A drone's 5 kg battery, 190 x 150 mm underneath, rides on a tray that pulls out forward on two drawer slides. Take the line through the two latches as datum. The slides' centre lines are 84 mm to each side, with M3 threads 14 and 126 mm behind the datum. The latches are M6 spring plungers on the datum, 104 mm to each side, each with a nut below. The battery must lie flat, held by straps up to 20 mm wide, and the crew pull the tray out with gloves on. Flight loads reach twice the battery's weight, 100 N. It gets wet with spray; weight and cost count, and the works routs sheet but has no carbon. 500 a year.

Everything attaches in one plane, so a flat routed sheet is enough, and 3 mm phenolic laminate is cheap, light and doesn't rust.

The plate is 198 mm wide and 196 mm long, larger than the battery. Two front ears widen it to 224 mm for the plungers. In the middle of the front edge a loop with a 25 x 26 mm opening takes a gloved finger.

The four slide screws are countersunk, so nothing stands up under the battery. Two front slots, 34 mm long, take the straps between the slides, where a strap can pass beneath: it runs back under the plate and comes up round the rear edge, 179 mm behind the slot. The battery therefore lies with its 190 mm side across. Four more slots, 24 mm long, are only 126 mm from the rear edge, so the battery covers them; a strap can go through them too, but it then runs between plate and battery, which rests on the webbing.

Three rows of 19 long slots save weight and drain spray. The bands between the rows carry the load across to the slides. Near the middle about 68 mm of plate is left, or 102 mm³. Spread over the 168 mm span, 100 N gives 2.1 N m and 21 MPa, which phenolic bears easily.

The model, in CadQuery:

```python
"""Tray. The front lies toward -y, the line through the latches is y = -262, and z = 0 is the underside."""

import cadquery as cq

M3_CLEAR = 3.4
SLIDE_X = 84
TRAY_W = 198
TRAY_FRONT = -272
TRAY_BACK = -76
TRAY_T, TRAY_SCREW_Y, M3_SUNK = 3, (-248, -136), 6.8  # countersunk for ISO 10642, so that the battery lies flat
SLOT_W, SLOT_PITCH, SLOTS, SLOT_ROWS = 4.5, 8.6, 19, [(-108, 32), (-170, 44), (-228, 32)]
STRAP_SLOT_W, STRAP_SLOTS = 3.5, [(x, -202, 24) for x in (-58, -20, 20, 58)] + [(x, -255, 34) for x in (-58, 58)]
PULL_Y, PULL_W, PULL_L, PULL_RIM = -265, 25, 26, 4
LATCH_X = 104
LATCH_Y = -262
LATCH_EAR = 8
TRAY_SCREWS = [(way * SLIDE_X, y) for way in (-1, 1) for y in TRAY_SCREW_Y]
LATCHES = [(way * LATCH_X, LATCH_Y) for way in (-1, 1)]

tray = (
    cq.Workplane("XY", origin=(0, (TRAY_FRONT + TRAY_BACK) / 2, 0))
    .rect(TRAY_W, TRAY_BACK - TRAY_FRONT)
    .extrude(TRAY_T)
)
ears = (
    cq.Workplane("XY", origin=(0, LATCH_Y, 0))
    .rect(2 * (LATCH_X + LATCH_EAR), 2 * (LATCH_Y - TRAY_FRONT))
    .extrude(TRAY_T)
)
pull = (
    cq.Workplane("XY", origin=(0, PULL_Y, 0))
    .rect(PULL_W + 2 * PULL_RIM, PULL_L + 2 * PULL_RIM + 6)
    .extrude(TRAY_T)
)
tray = tray.union(ears).union(pull)
tray = tray.edges("|Z and <Y").fillet(9)
tray = tray.edges("|Z").filter(lambda e: e.Center().y > TRAY_FRONT - 0.1).fillet(3.2)

grip = cq.Sketch().rect(PULL_W, PULL_L).vertices().fillet(6)
tray = tray.faces(">Z").workplane(origin=(0, PULL_Y - 3, 0)).placeSketch(grip).cutThruAll()

for y, length in SLOT_ROWS:
    tray = (
        tray.faces(">Z")
        .workplane(origin=(0, y, 0))
        .rarray(SLOT_PITCH, 1, SLOTS, 1)
        .slot2D(length, SLOT_W, 90)
        .cutThruAll()
    )
for x, y, length in STRAP_SLOTS:
    tray = tray.faces(">Z").workplane(origin=(x, y, 0)).slot2D(length, STRAP_SLOT_W).cutThruAll()

tray = tray.faces(">Z").workplane(origin=(0, 0, 0)).pushPoints(LATCHES).hole(6.2)
tray = (
    tray.faces(">Z")
    .workplane(origin=(0, 0, 0))
    .pushPoints(TRAY_SCREWS)
    .cskHole(M3_CLEAR, M3_SUNK, 90)
)

result = tray
```
